Two sprung arms carry the driven wheels of a 45 kg robot. They must swing up and down freely together, yet resist when one wheel alone rises, so that the robot does not lean when pushed. This part ties them. Datum: the middle of the arms' common pivot axis.
- The arms' inner faces are 298 mm apart. The wheel axles lie 104 mm behind the axis.
- Each arm has two M6 threads, 16.5 and 31.5 mm behind the axis and 14 mm above it.
- Wanted: 12 to 20 N at the wheel for each millimetre of difference.
- Worst case: one wheel 9 mm above the other.
- Room: from 5 to 44 mm behind the axis, between battery and frame. Screw heads stand up to 8 mm below the axis.
- 60 a year.

A flat strip in torsion gives the rate without any joint that could rattle. In S235, 30 x 4 mm, its torsion constant is about 586 mm⁴. Over some 290 mm that makes 80,000 × 586 / 290 / 104² = 15 N per millimetre at the wheel. At 3 mm thick it would give 6.5, and at 5 mm about 29, so at this width 4 mm is the only common sheet that fits.

With one wheel 9 mm high the twist is 135 N × 104 mm = 14 N m, and the shear stress 14,000 × 4 / 586 = 96 MPa, below the yield in shear of about 136 MPa.

The strip lies close to the pivot axis, so it hardly moves when both arms swing. Its ends are bent up flat against the arms, each with two 6.6 mm holes. The two M6 screws, 15 mm apart, hold the twist by friction with about 940 N each; that needs a test.

The model, in OpenSCAD:

```openscad
/* Twist beam. Ties the swing arms together. On a ramp both swing freely; when the robot is pushed sideways it twists, and the wheel far from the push takes load from the near one.

The origin is on the floor, midway between the drive wheels; y points backward and z up. The arms' pivot axis lies at y = -104, z = 78. */

$fn = 96;
eps = 0.01;

CLEAR_6 = 6.6;
MOTOR_X = 149;
// the twist beam: 15 N for each mm that one wheel rises above the other
BEAM_Y = -80;
BEAM_Z = 74;
BEAM_W = 30;
BEAM_T = 4;
BEAM_H = 26;
BEAM_SCREWS = [for (s = [1, -1]) [BEAM_Y + s * BEAM_W / 4, BEAM_Z + BEAM_H - 8]];

// A rectangle with its two lower corners rounded.
module trough(half, bottom, top, radius) {
    hull() {
        for (s = [-1, 1])
            translate([s * (half - radius), bottom + radius])
                circle(radius);
        translate([-half, top - 1])
            square([2 * half, 1]);
    }
}

// The section of a bent sheet, with this radius inside each bend.
module channel(half, bottom, top, thickness, radius) {
    difference() {
        trough(half, bottom, top, radius + thickness);
        trough(half - thickness, bottom + thickness, top + eps, radius);
    }
}

difference() {
    translate([0, BEAM_Y, 0])
        rotate([90, 0, 0])
            linear_extrude(BEAM_W, center = true)
                channel(MOTOR_X, BEAM_Z, BEAM_Z + BEAM_H, BEAM_T, BEAM_T);

    for (p = BEAM_SCREWS)
        translate([0, p[0], p[1]])
            rotate([0, 90, 0])
                cylinder(d = CLEAR_6, h = 2 * (MOTOR_X + eps), center = true);
}
```
